A wire lever carries a ring on the wearer's finger, and this is the upper of its three long members. With the lever's axle as origin, x along the lever, y up and depth toward the finger, it starts at (6.1, 5, -5.3) mm, where a 1.2 mm brass strut laps it for 4 mm. It then crosses the outside of the ring's 1.1 mm brass wire at (39.5, 1.5, 6.6) mm. Its share of a sideways push on the ring is about 1 N at the far end. Sweat reaches it, and 20 are wanted a year.

Both ends are given and nothing lies between them, so the member is a straight piece of round wire, with no bend to spring open under load. Half-hard C260 brass solders to the strut and the ring and is lead-free.

The distance from start to crossing is 35.6 mm. The rod runs 0.7 mm past the middle of the ring's wire, so that solder can wrap both sides of the crossing, which makes it 36.3 mm long.

The diameter is 1.2 mm. The greatest bending is where the strut's lap ends, about 30 mm from the line of the load: 1 x 30/0.17 = 176 MPa. At 1 mm it would be 1 x 30/0.098 = 306 MPa, which leaves less in hand if the load is shared unevenly.

The model, in CadQuery:

```python
"""Upper rod, drawn along z, with the origin at its start by the strut and not at the lever's axle."""

from math import sqrt
import cadquery as cq

CROWN_BACK = 4.5
WASHER_T = 0.4
WIRE_D = 1
HOOP_BORE = 19  # ISO 8653 ring size 60
FINGER_V = 4.1  # the finger's axis
PLATE_T = 1.5
SEAT_DEPTH = 0.6
ROD_D = 1.2
UPPER_HEEL = (6.1, 5, -5.3)
TIP_HEIGHTS = {"upper": 1.5, "middle": 0.1, "lower": -1.2}
RING_CROSSING = 1.25  # from the middle of the ring's wire to the middle of a rod that lies across it
TIP_OVER = 0.7  # past the middle of the ring's wire
RING_D = 1.1
RING_BORE = 16.5  # ISO 8653 ring size 52
RING_REACH = 39.5
HOOP_R = (HOOP_BORE + WIRE_D) / 2
RING_R = (RING_BORE + RING_D) / 2
PLATE_FRONT = CROWN_BACK + WASHER_T
CARRIER_BACK = PLATE_FRONT + PLATE_T
FINGER_DEPTH = CARRIER_BACK - SEAT_DEPTH + WIRE_D / 2 + HOOP_R


def rod_length(ends):
    return round((ends[1] - ends[0]).Length, 1)


def tip(name, start):
    """The far end of a rod that runs from start across the outside of the front ring."""
    height = TIP_HEIGHTS[name]
    crossing = cq.Vector(RING_REACH, height, FINGER_DEPTH - sqrt((RING_R + RING_CROSSING) ** 2 - (FINGER_V - height) ** 2))
    return crossing + (crossing - start).normalized() * TIP_OVER


UPPER_ROD = (cq.Vector(UPPER_HEEL), tip("upper", cq.Vector(UPPER_HEEL)))
ends = UPPER_ROD

result = cq.Workplane("XY").circle(ROD_D / 2).extrude(rod_length(ends))
```
